The yoke carries a tilting camera head on a turntable. Datum: pan axis and turntable's top; x runs along the tilt axis, 45.5 mm up.

- Head: drum 63 mm across, ends at x = ±58.5. A barrel of 32 mm radius crosses it at x = -17, with a tail 41 mm behind the axis and a hood, flared to 33.5 mm radius, 50 mm ahead, toward -y. Tilt -12° to +92°.
- Each end: a bearing carrier with a 42 mm body and a 54 mm flange seated at 64.6 mm; on a 24.4 mm radius, three M2 at 90°, 210° and 330° and a 2.5 mm pin at 30°. Domes cover the carriers, each held by one M2 from behind at x = ±61.9, level with the tilt axis.
- Turntable: M3 from below at (±45, ±17) and (22, ±31); 3 mm dowels at (34, 21) and (-49, -10.5). An O-ring in its top seals round the leads' channel: 23.5 mm radius about the pan axis, drawn out to 7 mm radius about (±44.6, 0).
- Leads: from a channel along x in the turntable to an opening under each carrier, by a 9 × 14 × 5 mm plug, all inside. An earth lead ends on the yoke's underside, in a ring terminal under an M2.5 screw.

Load: 200 N down or inward at x = ±75, on the tilt axis. Salt jets. 100 a year.

Both carrier seats must lie in line, so base and cheeks are one piece, milled from a 6061-T6 block and bored through both cheeks.

A 13 mm floor clears the drum by 1 mm. The cheeks are 7 mm thick and 48 mm wide, and stand 0.5 mm off the drum's ends. At the zenith the tail dips to 4.5 mm above the turntable, so a trough of 43 mm radius runs right through and also drains. Its front falls away at 12° for the hood. The web under it is 2.5 mm: 200 N × 58 mm on 80 × 2.5 mm gives 140 MPa, half the yield, without the turntable's help.

Leads start at a pocket underneath for the plug, climb a 35° ramp and enter a 2 mm slot inside each cheek. The slot opens in the cheek's face, so leads are laid first and the carrier's flange then covers them. O-ring grooves in the bore and under the flange keep water out.

The part in build123d (millimetres):

```python
"""Yoke. Origin on the pan axis, in its underside."""

import math
from build123d import *

LEAD = 0.4  # lead-in chamfer
ANODISE = 0.025  # half of it grows outward
FIT = 0.03  # a side, round a spigot that pilots, as coated
PLAY = FIT + ANODISE
DOWEL, PIN = 3, 2.5  # ISO 2338
PRESS, SLIP = 0.02, 0.03  # a reamed hole under or over its dowel
GROOVE = {1: (1.3, 0.78), 1.2: (1.6, 0.95), 1.5: (2, 1.15)}  # cord: groove width, gland depth
PITCH = {1.6: 0.35, 2: 0.4, 2.5: 0.45, 3: 0.5, 4: 0.7, 6: 1}
YOKE_Z = 134.5
YOKE_SCREWS = ((45, 17), (45, -17), (-45, 17), (-45, -17), (22, 31), (22, -31))
YOKE_DOWELS = ((34, 21), (-49, -10.5))
TILT_Z = 180
AXIS_H = TILT_Z - YOKE_Z
HUB_R, FLOOR_H, BAR_HALF, BAR_CHAMFER = 43.5, 13, 24, 11
CHEEK_IN, CHEEK_OUT, TROUGH_R = 59, 66, 43
HUB_ROUND = 3
HUB_BLEND = 2.5
TROUGH_MOUTH = (36, 12)  # where the trough starts to fall away under the hood, and at what angle
BOSS_R, BOSS_OUT, CHEEK_BORE_R, HORN = 27, 64.6, 21, 14.5
CARRIER_SCREW_R, CARRIER_SCREW_ANGLES, PIN_ANGLE = 24.4, (90, 210, 330), 30
WAY, WAY_START, WAY_ANGLE, WAY_LENGTH = (9, 4), 45.7, 35, 20  # the ramp from the underside into each cheek
YOKE_POCKET_X = 24
YOKE_POCKET = (28, 17, 10)
LUG_BAY, LUG_BAY_AT, YOKE_LUG_AT = (18, 13, 5.5), (17.5, -8.5), (23, -11.8)
CHEEK_SEAL_S, CRESCENT_R, CRESCENT_S, CRESCENT_W, CRESCENT_DROP = 59.4, 17, 61.2, 2, 18.6
MOUTH_R, MOUTH_DROP, MOUTH_LAND = 14, 9.7, 0.6  # where the slot opens into the cheek's face
DOME_SCREW_S = 61.9
BARREL_X = -17
UP = (Align.CENTER, Align.CENTER, Align.MIN)
DOWN = (Align.CENTER, Align.CENTER, Align.MAX)


def polar(radius, angles):
    return [(radius * math.cos(math.radians(a)), radius * math.sin(math.radians(a))) for a in angles]


def level(z, facing=1):
    """The plane at height z, with its normal up or down, and x."""
    return lambda points: [Plane((x, y, z), x_dir=(1, 0, 0), z_dir=(0, 0, facing)) for x, y in points]


def bore(d, depth):
    Cylinder(d / 2, depth, align=DOWN, mode=Mode.SUBTRACT)


def tap_drill_depth(d, depth):
    return depth + 2.5 * PITCH[d]


def tapped(d, depth):
    """A blind thread, with the drilled run-out under it."""
    bore(d, depth)
    bore(d - PITCH[d], tap_drill_depth(d, depth))


def reamed(d, depth):
    """A blind dowel hole, with the drilled run-out under it."""
    bore(d, depth)
    bore(round(d, 1) - 0.2, depth + 0.6)


def cheek_plane(side, s, z=0):
    """Square to the tilt axis and facing outward; side 1 is the encoder cheek, -1 the motor cheek."""
    return Plane((side * s, 0, z), x_dir=(0, side, 0), z_dir=(side, 0, 0))


def on(plane, points):
    return [plane * Pos(x, y) for x, y in points]


def facing_back(y, points):
    return [Plane((x, y, z), x_dir=(1, 0, 0), z_dir=(0, 1, 0)).location for x, z in points]


def shifted(points, by):
    return [(x + by[0], y + by[1]) for x, y in points]


def lobed_line(middle, reach, end, angles):
    """A circle, drawn out at each angle to a smaller one whose centre lies so far off."""
    turn = math.degrees(math.acos((middle - end) / reach))
    with BuildLine() as line:
        for angle, following in zip(angles, [*angles[1:], angles[0] + 360]):
            tip = shifted(polar(end, (angle - turn, angle, angle + turn)), *polar(reach, [angle]))
            ThreePointArc(*tip)
            ThreePointArc(*polar(middle, (angle + turn, (angle + following) / 2, following - turn)))
            for ends in zip(tip[::2], polar(middle, (angle - turn, angle + turn))):
                Line(*ends)
    return line.wire()


def way_plane(side):
    """The mouth of the cable ramp into a cheek."""
    run, climb = polar(1, [WAY_ANGLE])[0]
    return Plane((side * WAY_START, 0, 0), x_dir=(0, 1, 0), z_dir=(-side * run, 0, -climb))


def flange_seal_line():
    """The middle of the seal under a carrier's flange, round its seat and the slot's mouth."""
    half = GROOVE[1][0] / 2
    return lobed_line(CHEEK_BORE_R + half, MOUTH_DROP, MOUTH_R + MOUTH_LAND + half, [270])


def flange_gland():
    """Open to the seat, where the carrier is its inner wall; a land parts it from the slot's mouth."""
    with BuildSketch() as gland_plan:
        add(Face(flange_seal_line().offset_2d(GROOVE[1][0] / 2)))
        with Locations((0, -MOUTH_DROP)):
            Circle(MOUTH_R + MOUTH_LAND, mode=Mode.SUBTRACT)
        Circle(CHEEK_BORE_R + GROOVE[1][0] - 0.1)
    return gland_plan.sketch


def trough_mouth():
    """On the axis of the trough's front end, which falls away to clear the hood."""
    return Pos(BARREL_X, -TROUGH_MOUTH[0], AXIS_H - TROUGH_R) * Rot(90 + TROUGH_MOUTH[1], 0, 0) * Pos(0, TROUGH_R)


def hub_round_ends():
    """The angle from the bar at which the hub's rounded edge runs out."""
    return math.degrees(math.asin((BAR_HALF + HUB_ROUND + 1) / (HUB_R + 0.5)))


def hub_round():
    """What the rounded edge takes off the back of the hub. It runs out beside the bar"""
    start, corner = hub_round_ends(), HUB_R + 0.5
    with BuildSketch(Plane.XZ) as cove:
        Rectangle(HUB_ROUND + 0.5, HUB_ROUND, align=(Align.MIN, Align.MAX))
        with Locations((HUB_ROUND + 0.5, -HUB_ROUND)):
            Circle(HUB_ROUND, mode=Mode.SUBTRACT)
    with BuildPart() as waste:
        revolve(Rot(0, 0, start) * Pos(corner, 0, FLOOR_H) * Rot(0, 0, 180) * cove.sketch, Axis.Z, 180 - 2 * start)
    ends = [Rot(0, 0, angle) * Pos(corner, 0, FLOOR_H) * Rot(0, 0, turn) * revolve(cove.sketch, Axis.Z, 180, mode=Mode.PRIVATE)
            for angle, turn in ((start, 180), (180 - start, 0))]
    return [waste.part, *ends]


neck = AXIS_H - math.sqrt(BOSS_R ** 2 - BAR_HALF ** 2)
half = [(CHEEK_OUT - BAR_CHAMFER, 0), (CHEEK_OUT, BAR_CHAMFER), (CHEEK_OUT, AXIS_H - HORN), (BOSS_OUT, AXIS_H - HORN),
        (BOSS_OUT, neck), (CHEEK_IN, neck), (CHEEK_IN, FLOOR_H)]
with BuildPart() as yoke:
    with BuildSketch(Plane.XZ):
        Polygon(*half, *[(-x, z) for x, z in reversed(half)], align=None)
    extrude(amount=BAR_HALF, both=True)
    Cylinder(HUB_R, FLOOR_H, align=UP)
    fillet([e for e in yoke.edges().filter_by(Axis.Z) if abs(e.center().X) < HUB_R and abs(e.center().Y) > 1], HUB_BLEND)
    for waste in hub_round():
        with PolarLocations(0, 2):
            add(waste, mode=Mode.SUBTRACT)
    with Locations(*facing_back(0, [(BARREL_X, AXIS_H)])):
        Cylinder(TROUGH_R, 2 * HUB_R + 2, mode=Mode.SUBTRACT)
    with Locations(trough_mouth()):
        Cylinder(TROUGH_R, HUB_R, mode=Mode.SUBTRACT)
    for side in (1, -1):
        face = cheek_plane(side, BOSS_OUT, AXIS_H)
        # The boss under the dome and the carrier's seat
        with Locations(face):
            Cylinder(BOSS_R, BOSS_OUT - CHEEK_IN, align=DOWN)
            Cylinder(BOSS_R, CHEEK_OUT - BOSS_OUT, align=UP, mode=Mode.SUBTRACT)
            bore(2 * CHEEK_BORE_R, BOSS_OUT - CHEEK_IN)
            with Locations(*polar(CARRIER_SCREW_R, CARRIER_SCREW_ANGLES)):
                bore(2, BOSS_OUT - CHEEK_IN)
            with Locations(*polar(CARRIER_SCREW_R, [PIN_ANGLE])):
                bore(PIN - PRESS, BOSS_OUT - CHEEK_IN)
        with Locations(*facing_back(BOSS_R, [(side * DOME_SCREW_S, AXIS_H)])):
            tapped(2, 3.7)
        # The leads' way: a ramp, a slot, and its mouth in the cheek's face. Leads are laid first; the carrier's flange covers them,
        # and its body passes clear. An O-ring on each side shuts out the weather
        with BuildSketch(way_plane(side).offset(WAY[1])):
            SlotOverall(*WAY)
        extrude(amount=-WAY[1] - WAY_LENGTH, mode=Mode.SUBTRACT)
        with BuildSketch(cheek_plane(side, CRESCENT_S, AXIS_H - CRESCENT_DROP / 2)):
            SlotCenterToCenter(CRESCENT_DROP, 2 * CRESCENT_R, rotation=90)
        extrude(amount=CRESCENT_W, mode=Mode.SUBTRACT)
        with Locations(*on(face, [(0, -MOUTH_DROP)])):
            bore(2 * MOUTH_R, BOSS_OUT - CRESCENT_S)
        extrude(face * flange_gland(), GROOVE[1][1], dir=-face.z_dir, mode=Mode.SUBTRACT)
        with Locations(face.offset(-GROOVE[1][1])):
            Cone(CHEEK_BORE_R - 0.1, CHEEK_BORE_R + 0.3, LEAD, align=DOWN, mode=Mode.SUBTRACT)
        with Locations(cheek_plane(side, CHEEK_SEAL_S, AXIS_H)):
            Cylinder(CHEEK_BORE_R - PLAY + GROOVE[1][1], GROOVE[1][0], align=UP, mode=Mode.SUBTRACT)
    # Underside: the plug's pocket and the earth lead's bay inside the seal, screws and dowels
    for at, (length, width, depth), corner in (((YOKE_POCKET_X, 0), YOKE_POCKET, 5.5), (LUG_BAY_AT, LUG_BAY, 3.5)):
        with BuildSketch():
            with Locations(at):
                RectangleRounded(length, width, corner)
        extrude(amount=depth, mode=Mode.SUBTRACT)
    with Locations(*level(LUG_BAY[2], -1)([YOKE_LUG_AT])):
        tapped(2.5, 5.2)
    with Locations(*level(0, -1)(YOKE_SCREWS)):
        tapped(3, 6)
    with Locations(*level(0, -1)(YOKE_DOWELS)):
        reamed(DOWEL + SLIP, 5.5)

result = yoke.part
```
